- Job: carries the right arm of a worn camera support from a spine hinge out to a shoulder swivel. 60 a year.
- Datum: middle of the hinge; x outward, y forward, z up.
- Hinge: vertical 12 mm pin at x 0, in two needle bearings 12 x 18 x 12. Caps stand at z ±24.6, with 1.5 mm thrust washers inside them.
- Hinge stops: each cap has a ring groove, radii 11 to 19.6, 5.3 deep. Its flat ends lie 7 mm off the hinge axis and must stop the link at 70° back and 30° forward.
- Swivel: vertical axis at x 225, two ball bearings 30 x 47 x 9, between z 129 and 179. Two spacers 26 long, one inside the other, keep them apart; the outer one is the upper bearing's shoulder.
- Swivel stop: a dog on the housing below, radii 17.8 to 21.7 over 60°, reaches 5.4 up into the link. Travel is 180°, centred 42° outward of square to the link.
- An 8 mm deep lid can be bonded flush into the front face, y 6. A 10 mm rubber button sits on the rear at x 84, z 66.
- Worst load: 117 N m of tilt at the swivel, 156 N m at the hinge.
- Worn on the back, so light; sweat and dust.

The load twists this arm as well as bending it, so I want a closed box. I mill it from 6061-T6 billet, since a casting would need a pattern and thicker walls and still be machined at both ends, and anodise it against sweat. The front is pocketed in 15 steps that follow the sloping back and leave a skin of 2 mm, measured front to back. Square to the steep upper facet between knuckle and elbow, that is only 1.1 mm at the corners of the steps. The box encloses over 1000 mm² there, so 117 N m of twist shears the skin by at most 117000 / (2 x 1000 x 1.1) = 53 MPa, which 6061-T6 bears. A rebate takes the lid that closes the box.

The knuckle is an octagon 34 across and 46 high, and leaves 8 mm round the needle seats. A lug 14 wide on each end runs in the cap's groove and stops the hinge.

The boss is 58 across. Both ball bearings enter from above. The lower one is pressed onto a 6 mm lip, and the upper seat is 0.04 over size for bonding, so that bearing slides in. A tooth on the lip spans 120°; with the dog's 60° that leaves the 180° of travel. Hollow creases at the back and sides have a 5.2 mm radius, as a ball cutter leaves them; those at the roots of the lugs, and where knuckle and boss stand out from the front face, are square, as an end mill leaves them.

CAD program (FreeCAD, mm):

```python
"""Right link."""

import FreeCAD as App
import Part
from FreeCAD import Vector
from math import atan2, cos, degrees, pi, radians, sin, tan

SIDES = (1, -1)  # both signs, for ends and flanks that come in pairs
Y = Vector(0, 1, 0)
Z = Vector(0, 0, 1)
KNUCKLE_AF = 34
KNUCKLE_HALF = 23
THRUST_T = 1.5
CAP_GAP = KNUCKLE_HALF + THRUST_T + 0.1
HINGE_LUG = (5.5, 14)
HINGE_LUG_H = 5
LINK_L, BOSS_AF, BOSS_Z = 225, 58, (129, 179)
LINK_FRONT, LINK_LAND, LINK_BEVEL = 6, 3, 2.5
ELBOW = (74, -33, 39)  # where six facets meet
BACK_LEAN = (0.03, 0.11)  # of the large rear facet, along x and z
SHOULDER, CREST, ARMPIT, OUTER_ELBOW, INNER_ELBOW_Z, RISE_X = (85, 171), (172, 183), 137, (139, 13), 69, 26
BLEND = 5.2
BUFFER_AT, BUFFER_D = (84, 66), 10
POCKET_R, SKIN = 5.2, 2
LINK_ROOM = [(18, -20), (91, 1), (122, 20.5), (136, 55), (134.5, 112), (127.5, 137.5), (154, 131.5), (195, 131), (195, 177), (172, 181), (87, 169), (77, 46), (58, 46), (28, 20), (18, 20)]
LINK_FLOORS = (-3, -5.5, -7.5, -10, -12, -13.5, -15, -16.5, -18, -19, -20.5, -22.2, -23.2, -24.3, -25.5)
COVER_H = 8
LEDGE = 0.5
SWIVEL_MIDDLE, SWIVEL_RANGE = 42, 90  # outward of square to the link, and each way from there
BALL_BEARING = (30, 47, 9)  # 6906
LIP = 6
DOG_R, DOG_ARC, DOG_TOP = (17.8, 21.7), 60, LIP - 0.6  # the housing's dog meets a tooth of the lip in the boss
BOSS_H = BOSS_Z[1] - BOSS_Z[0]
NEEDLE_OD = 18  # outside diameter, once pressed in
NEEDLE_SEAT = NEEDLE_OD - 0.025  # R6, as drawn cups want in light metal; they run on h6 pins
BALL_SEAT, BALL_SLIP = BALL_BEARING[1] - 0.015, BALL_BEARING[1] + 0.04  # the lower bearing is pressed in (M7), the upper one bonded


def outline(points):
    """A face in the xz plane through corners (x, z, radius)."""
    corners = []
    for before, here, after in zip([points[-1], *points], points, [*points[1:], points[0]]):
        p, a, b = (Vector(q[0], 0, q[1]) for q in (here, before, after))
        a, b = (a - p).normalize(), (b - p).normalize()
        r, half = here[2], a.getAngle(b) / 2
        corners.append([p + a * (r / tan(half)), p + (a + b).normalize() * (r / sin(half) - r), p + b * (r / tan(half))])
    edges = []
    for here, after in zip(corners, [*corners[1:], corners[0]]):
        edges.append(Part.Arc(*here).toShape())
        if (after[0] - here[-1]).Length > 1e-6:
            edges.append(Part.LineSegment(here[-1], after[0]).toShape())
    return Part.Face(Part.Wire(edges))


def sector(inner, outer, middle, arc, height):
    """Part of a ring, by its radii and angles."""
    ring = Part.makeCylinder(outer, height, Vector(), Z, arc).cut(Part.makeCylinder(inner, height))
    return ring.rotated(Vector(), Z, middle - arc / 2)


def swung(y, z, angle):
    a = radians(angle)
    return y * cos(a) - z * sin(a), y * sin(a) + z * cos(a)


def faceted(corners):
    """The convex solid whose facets join these corners."""
    corners, faces = [Vector(*c) for c in dict.fromkeys(corners)], {}
    triples = [(a, b, c) for i, a in enumerate(corners) for j, b in enumerate(corners[:i]) for c in corners[:j]]
    for a, b, c in triples:
        normal = (b - a).cross(c - a)
        if normal.Length < 1e-6:
            continue
        normal.normalize()
        heights = [normal.dot(p - a) for p in corners]
        on = tuple(i for i, h in enumerate(heights) if abs(h) < 1e-6)
        if (max(heights) < 1e-6 or min(heights) > -1e-6) and on not in faces:
            if max(heights) >= 1e-6:
                normal = normal * -1  # outward
            centre = sum((corners[i] for i in on), Vector()) * (1 / len(on))
            along = (b - a).normalize()
            across = normal.cross(along)
            ring = sorted((corners[i] for i in on), key=lambda p: atan2((p - centre).dot(across), (p - centre).dot(along)))
            turn = lambda i: (ring[i] - ring[i - 1]).cross(ring[(i + 1) % len(ring)] - ring[i]).dot(normal)
            points = [p for i, p in enumerate(ring) if turn(i) > 1e-6]
            face = Part.Face(Part.makePolygon([*points, points[0]]))
            if face.normalAt(0, 0).dot(normal) < 0:
                face.reverse()
            faces[on] = face
    return Part.Solid(Part.Shell(list(faces.values())))


def turned(profile):
    """A solid about z from corners (diameter, z)."""
    points = [Vector(d / 2, 0, z) for d, z in profile]
    return Part.Face(Part.makePolygon([*points, points[0]])).revolve(Vector(), Z, 360)


def rounded_room(face, r):
    """The face as a cutter leaves it: with round corners."""
    return face.makeOffset2D(-r, 2).makeOffset2D(r, 0)


def stepped_pocket(body, mouth, floors, top):
    """A pocket from y = top, whose steps follow the back of the body at a skin's distance."""
    steps = []
    for floor in floors:
        room = mouth.translated(Y * (floor - SKIN)).common(body)
        for face in room.Faces:
            steps.append(rounded_room(face, POCKET_R).translated(Y * SKIN).extrude(Y * (top - floor)))
    return steps


def on_back(x, z):
    return x, ELBOW[1] + BACK_LEAN[0] * (x - ELBOW[0]) + BACK_LEAN[1] * (z - ELBOW[2]), z


def facets_at(part, edge):
    return [face for face in part.Faces if any(edge.isSame(e) for e in face.Edges)]


def hollow_creases(part, least=25):
    """The edges at which two facets meet in a hollow."""
    found = []
    for edge in part.Edges:
        a, b = (face.normalAt(0, 0) for face in facets_at(part, edge))
        if degrees(a.getAngle(b)) > least and part.isInside(edge.CenterOfMass + (a - b).normalize() * 0.2, 1e-6, False):
            found.append(edge)
    return found


def blend(part, crease, r):
    """The web that a ball leaves in a hollow crease, cut off flush with the rims of both facets."""
    facets = facets_at(part, crease)
    a, b = (face.normalAt(0, 0) for face in facets)
    first, last = (v.Point for v in crease.Vertexes)
    way = (last - first).normalize()
    start, middle = first - way * r, (a + b).normalize()
    centre = start + middle * (r / middle.dot(a))
    p, q, s = (centre - n * r for n in (a, middle, b))
    profile = Part.Wire([Part.Arc(p, q, s).toShape(), Part.LineSegment(s, start).toShape(), Part.LineSegment(start, p).toShape()])
    web = Part.Face(profile).extrude(way * (crease.Length + 2 * r))
    for end, inward in ((first, way), (last, way * -1)):
        rims = []
        for face in facets:
            rim = next(e for e in face.Edges if not e.isSame(crease) and any((v.Point - end).Length < 1e-6 for v in e.Vertexes))
            rims.append((rim.Vertexes[1].Point - rim.Vertexes[0].Point).normalize())
        normal = rims[0].cross(rims[1])
        # a cylinder much larger than the link keeps the inward side
        web = web.common(Part.makeCylinder(500, 500, end, normal * normal.dot(inward)))
    return web


def octagon(x, across):
    """Its corners, anticlockwise from the flat that faces +x."""
    return [Vector(x, 0, 0) + Vector(*swung(across / 2, across / 2 * tan(pi / 8), 45 * k), 0) for k in range(8)]


def at_heights(points, *heights):
    return [(p.x, p.y, z) for p in points for z in heights]


def link_body():
    front = lambda *points: [(x, y, z) for x, z in points for y in (LINK_FRONT, LINK_LAND)]
    flat = KNUCKLE_AF / 2
    corner = flat * tan(pi / 8)
    on_arm = lambda x, z: (x, -flat + (ELBOW[1] + flat) * (x - corner) / (ELBOW[0] - corner), z)
    inner = (ELBOW[0] + (SHOULDER[0] - ELBOW[0]) * (INNER_ELBOW_Z - ELBOW[2]) / (SHOULDER[1] - ELBOW[2]), INNER_ELBOW_Z)
    armpit, heel, ankle = (ARMPIT, BOSS_Z[0]), (flat, -KNUCKLE_HALF), (RISE_X, KNUCKLE_HALF)
    ends, shoulders = ([side * z for side in SIDES] for z in (KNUCKLE_HALF, KNUCKLE_HALF - LINK_BEVEL))
    run_out = Vector(corner, LINK_BEVEL - flat, 0)
    beam = [SHOULDER, CREST, (LINK_L - BOSS_AF / 2, BOSS_Z[1]), (LINK_L - BOSS_AF / 2, BOSS_Z[0]), armpit]
    neck = [(x, z) for x in (LINK_L - BOSS_AF / 2, LINK_L) for z in BOSS_Z]
    parts = []
    for points in (beam, neck):
        parts.append(faceted([on_back(*p) for p in points] + [(x, LINK_FRONT, z) for x, z in points]))
    parts.append(faceted([ELBOW, on_back(*SHOULDER), on_back(*armpit), *front(OUTER_ELBOW), *((x, LINK_FRONT, z) for x, z in (inner, SHOULDER, armpit))]))
    parts.append(faceted([ELBOW, on_arm(*heel), on_arm(*ankle), *front(OUTER_ELBOW), *((x, LINK_FRONT, z) for x, z in (inner, heel, ankle))]))
    parts.append(faceted([on_arm(*heel), on_arm(*ankle), *(on_arm(corner, z) for z in shoulders), *at_heights([run_out, Vector(corner, LINK_FRONT, 0)], *ends),
                          *((x, LINK_FRONT, z) for x, z in (heel, ankle))]))
    rim, land = octagon(0, KNUCKLE_AF), octagon(0, KNUCKLE_AF - 2 * LINK_BEVEL)  # the bevels of knuckle and boss run out toward the arm
    parts.append(faceted(at_heights(rim, *shoulders) + at_heights([*rim[:5], land[5], run_out, rim[7]], *ends)))
    rim, land = octagon(LINK_L, BOSS_AF), octagon(LINK_L, BOSS_AF - 2 * LINK_BEVEL)
    top = [*land[:3], (rim[2] + rim[3] * 3) * 0.25, rim[3], rim[4], (rim[5] + rim[4] * 3) * 0.25, *land[5:]]
    parts.append(faceted(at_heights(rim, BOSS_Z[0], BOSS_Z[1] - LINK_BEVEL) + at_heights(top, BOSS_Z[1])))
    return parts[0].multiFuse(parts[1:]).removeSplitter().Solids[0]


LIP_D, TOOTH_RELIEF = BALL_BEARING[1] - 3, 3.4
TOOTH_AT, TOOTH_ARC = 90 - SWIVEL_MIDDLE, 360 - 2 * SWIVEL_RANGE - DOG_ARC
TOOTH_ROOTS = [swung(DOG_R[1], way * TOOTH_RELIEF / 2, TOOTH_AT + way * TOOTH_ARC / 2) for way in SIDES]
SPACER_L = BOSS_H - LIP - 2 * BALL_BEARING[2]
KNUCKLE_RELIEF, BOSS_RELIEF = (25, 18), (52, 20)  # undercuts between the bearings, across and long
BOSS_MIDDLE = BOSS_Z[0] + LIP + BALL_BEARING[2] + SPACER_L / 2
BUFFER_SEAT = on_back(*BUFFER_AT)[1] + 1.5


def cover_outline(inset=0):
    """The rebate round the link's pocket, or a line this far inside it."""
    rebate = outline([(x, z, POCKET_R + 1) for x, z in LINK_ROOM])
    return rebate.makeOffset2D(-inset) if inset else rebate


def make_right_link():
    body = link_body()
    webs = [blend(body, e, BLEND) for e in hollow_creases(body) if e.CenterOfMass.y < LINK_LAND]
    link = body.multiFuse(webs).removeSplitter()
    for step in stepped_pocket(body, cover_outline(LEDGE), LINK_FLOORS, LINK_FRONT):
        link = link.cut(step).removeSplitter()
    link = link.cut(cover_outline().translated(Y * LINK_FRONT).extrude(Y * -COVER_H))
    link = link.cut(Part.makeCylinder((BUFFER_D + 0.4) / 2, 6, Vector(BUFFER_AT[0], BUFFER_SEAT, BUFFER_AT[1]), Y * -1))
    d, h = NEEDLE_SEAT, KNUCKLE_HALF
    link = link.cut(turned([(0, -h), (d + 0.6, -h), (d, 0.3 - h), (d, h - 0.3), (d + 0.6, h), (0, h)]))
    lug_h = CAP_GAP + HINGE_LUG_H
    lug = Part.makeBox(HINGE_LUG[0], HINGE_LUG[1], 2 * lug_h, Vector(-KNUCKLE_AF / 2, -HINGE_LUG[1] / 2, -lug_h))
    link = link.fuse(lug).removeSplitter()
    (low, high), step = BOSS_Z, BOSS_Z[0] + LIP + BALL_BEARING[2]
    # both bearings slide in from above; the lower one is pressed only by its own width, down to a lip
    seats = turned([(0, low), (LIP_D, low), (LIP_D, low + LIP), (BALL_SEAT, low + LIP), (BALL_SEAT, step), (BALL_SLIP, step),
                    (BALL_SLIP, high - 0.4), (BALL_SLIP + 0.8, high), (0, high)])
    link = link.cut(seats.translated(Vector(LINK_L, 0, 0)))
    for x, z, (d, length) in ((0, 0, KNUCKLE_RELIEF), (LINK_L, BOSS_MIDDLE, BOSS_RELIEF)):
        link = link.cut(Part.makeCylinder(d / 2, length, Vector(x, 0, z - length / 2)))
    tooth = sector(DOG_R[0], LIP_D / 2 + 1, TOOTH_AT, TOOTH_ARC, DOG_TOP)
    link = link.fuse(tooth.translated(Vector(LINK_L, 0, low))).removeSplitter()
    for x, y in TOOTH_ROOTS:
        link = link.cut(Part.makeCylinder(TOOTH_RELIEF / 2, LIP, Vector(LINK_L + x, y, low)))
    return link.removeSplitter()


result = make_right_link()
Part.show(result)
```
